Each fork of a pallet truck ends in a square-cut steel channel, 158 mm wide, with a top skin 6 mm thick that bends down into the sides at an outside radius of 14 mm. We want a nose that steers the fork into a pallet entry 280 mm wide when the truck arrives a little off line. This part is the nose's upper surface, level with the fork's top. Make 2,000 a year.

Measure forward from the channel's end. Two upright ribs, 25 mm either side of the middle, support the part from below for most of its length. A thin side cover follows its edge. At the front that cover holds an M12 sensor on the centre line, whose nut is 17 mm across flats and needs a flat place. The pallet may rest on the nose with about 1.5 kN. The nose may add up to 200 mm to the fork.

The plate is as thick as the fork's skin, 6 mm, so that the flat of the top runs on without a step that could catch a deck board. At the two sides, where the channel bends down, square corners would leave a ledge that faces back, up to 14 mm wide and 6 mm high. It could catch a board as the fork draws out, so both rear corners are ground to a slope. At the joint the slope lies within the bend, and from there it rises forward by 1 in 4, so that a board rides up it. The slope is flat and the bend is round, so the bend stands up to 1.6 mm proud of it at the joint; the weld fills that and is ground smooth. The plate is S355 like other loaded plate, laser-cut, ground at these corners, tumbled and welded to the end of the fork.

The outline does the steering. It starts at the fork's full 158 mm, narrows gently to about 126 after 80 mm, and then faster to a front laid out 66 wide, 178 mm out. With a 66 mm front in a 280 mm entry, the nose still enters when the fork is up to 107 mm off the middle of the entry. The 158 mm fork behind it clears only up to 61 mm off; beyond that the nose has to push the pallet or the truck aside, by up to 46 mm. A laden pallet may not give way, so the truck must arrive within 61 mm.

The front corners are rounded to R27. That leaves a straight edge about 27 mm long, so the side cover has a flat for the sensor's nut. The ribs carry the middle; at most about 50 mm of plate overhangs them, which 1.5 kN spread over the nose hardly bends.

The model, in CadQuery:

```python
"""Nose plate. The channel's end is at x = NOSE_X, and forward is -x; the plate's underside is at z = 0."""

import cadquery as cq

FORK_W = 158
FORK_T = 6
NOSE_X = -830
TIP_X = -1008
BEND_R = 14  # outside of the channel's bend
CORNER = (24, 11.4)  # lengths along and across the fork in which the rear corners' slope falls by FORK_T

TIP = [(NOSE_X, FORK_W / 2), (-910, 66), (TIP_X, 33), (TIP_X, -33), (-910, -66), (NOSE_X, -FORK_W / 2)]

plate = (
    cq.Workplane("XY")
    .polyline(TIP)
    .close()
    .extrude(FORK_T)
    .edges("|Z")
    .filter(lambda e: abs(e.Center().x + 910) < 1)
    .fillet(900)
    .edges("|Z and <X")
    .fillet(27)
)

for s in (-1, 1):  # the rear corners slope down to the channel's bend, so that no ledge faces back
    slope = cq.Plane(
        origin=(NOSE_X, s * (FORK_W / 2 - BEND_R), FORK_T),
        normal=(FORK_T / CORNER[0], s * FORK_T / CORNER[1], 1),
    )
    plate = plate.cut(cq.Workplane(slope).rect(100, 100).extrude(20))

result = plate
```
